A mower's drive wheel hangs on a gear motor's shaft, and this part ties motor, wheel bearing and chassis together; 60,000 a year. Measure outward from the gearbox face. The gearbox has a pilot 22 mm across and 2.5 mm high, four M3 threads on a 28 mm circle and a 7.97 mm shaft. Each M3 screw has a bonded seal under its head, 7.5 mm across and 1 mm thick, which keeps water out of its hole. Level with that face, the chassis offers a tube end, 36.8 mm inside and 44.3 mm outside, and four screw bosses on a 39 mm square.

The part must hold a 688 bearing (16 x 5 mm) and an 8 x 16 x 5 mm shaft seal, and keep hose water out of the tube. The wheel puts up to 30 N on the shaft at 29.5 mm, plus knocks, and 4.5 N m of peak torque. The wheel begins at 12.5 mm, but has a recess 26 mm wide down to 17.5 mm.

Everything here depends on bearing and gearbox sharing one axis, so both seats are formed by the same mould core. Glass-filled polypropylene suits the wet and the loads: 4.5 N m is only 41 N on each chassis screw, 27.6 mm from the axis.

The bearing seat runs from 3 to 8 mm, as close to the wheel as the seal allows. The bearing lies shut in between the gearbox pilot and a 14 mm shoulder, so it needs no clip. The seal follows, from 9 to 14 mm, in a boss that reaches into the wheel's recess.

The plate is 4 mm thick. A rim 8.5 mm high and a cross of 2.4 mm ribs stiffen it against the wheel's tilt without a thick section that would sink. On the inner face, a groove 1.55 mm deep squeezes a 2 mm O-ring by 0.45 mm on the tube's end.

CAD program (CadQuery, mm):

```python
"""Motor mount."""

import math
import cadquery as cq

DRAFT = 1.0
LEAST_DRAFT = 0.6
CLEAR_D = 3.9

SEAT_PITCH = 39
GEAR_PILOT_D = 22
GEAR_PILOT_H = 2.5
GEAR_PCD = 28
MOUNT_SIZE, MOUNT_T, MOUNT_DEPTH, MOUNT_GROOVE_DEPTH = (56, 58), 4, 8.5, 1.55
BEARING_D, BEARING_W, BEARING_Z, LIP_SEAL_Z, LIP_SEAL_W = 16, 5, 3, 9, 5  # 688 and its seal, from the gearbox's face


def plan(grow=0.0):
    return cq.Sketch().rect(MOUNT_SIZE[0] + 2 * grow, MOUNT_SIZE[1] + 2 * grow).vertices().fillet(4 + grow)


def turned(profile):
    """A section of (radius, z), turned about an upright axis."""
    return cq.Workplane("XZ").polyline(profile).close().revolve(360, (0, 0, 0), (0, 1, 0))


top, r, recess = LIP_SEAL_Z + LIP_SEAL_W + 0.5, BEARING_D / 2, GEAR_PILOT_H + 0.2

mount = cq.Workplane("XY").placeSketch(plan()).extrude(MOUNT_DEPTH, taper=DRAFT)
mount = mount.cut(
    cq.Workplane("XY", origin=(0, 0, MOUNT_DEPTH + 1))
    .placeSketch(plan(-2.3))
    .extrude(MOUNT_T - MOUNT_DEPTH - 1, taper=DRAFT)
)

inside = cq.Workplane("XY", origin=(0, 0, MOUNT_T - 0.5))
mount = mount.union(inside.circle((BEARING_D + 4.2) / 2).extrude(top - MOUNT_T + 0.5, taper=LEAST_DRAFT))
rib = inside.rect(MOUNT_SIZE[0] - 1, 2.4).extrude(MOUNT_DEPTH - MOUNT_T, taper=DRAFT)
mount = mount.union(rib).union(rib.rotate((0, 0, 0), (0, 0, 1), 90))

# Seats of the gearbox's pilot, of the bearing, which lies shut in between that and a shoulder, and of the seal; groove of the O-ring
mount = mount.cut(turned([
    (0, -1),
    (GEAR_PILOT_D / 2 + 0.1, -1),
    (GEAR_PILOT_D / 2 + 0.1, recess),
    (r + 0.4, recess),
    (r + 0.01, BEARING_Z),
    (r + 0.01, BEARING_Z + BEARING_W),
    (r - 1, BEARING_Z + BEARING_W),
    (r - 1, LIP_SEAL_Z),
    (r, LIP_SEAL_Z),
    (r, top - 0.5),
    (r + 0.4, top),
    (0, top),
]))
lean = (MOUNT_GROOVE_DEPTH + 0.01) * math.tan(math.radians(LEAST_DRAFT))
mount = mount.cut(turned([
    (19.1, -0.01),
    (21.9, -0.01),
    (21.9 - lean, MOUNT_GROOVE_DEPTH),
    (19.1 + lean, MOUNT_GROOVE_DEPTH),
]))

below = cq.Workplane("XY", origin=(0, 0, -1))
mount = mount.cut(below.polarArray(GEAR_PCD / 2, 45, 360, 4).circle(3.4 / 2).extrude(MOUNT_T + 2))
mount = mount.cut(below.rarray(SEAT_PITCH, SEAT_PITCH, 2, 2).circle((CLEAR_D + 0.3) / 2).extrude(MOUNT_T + 2))

result = mount
```
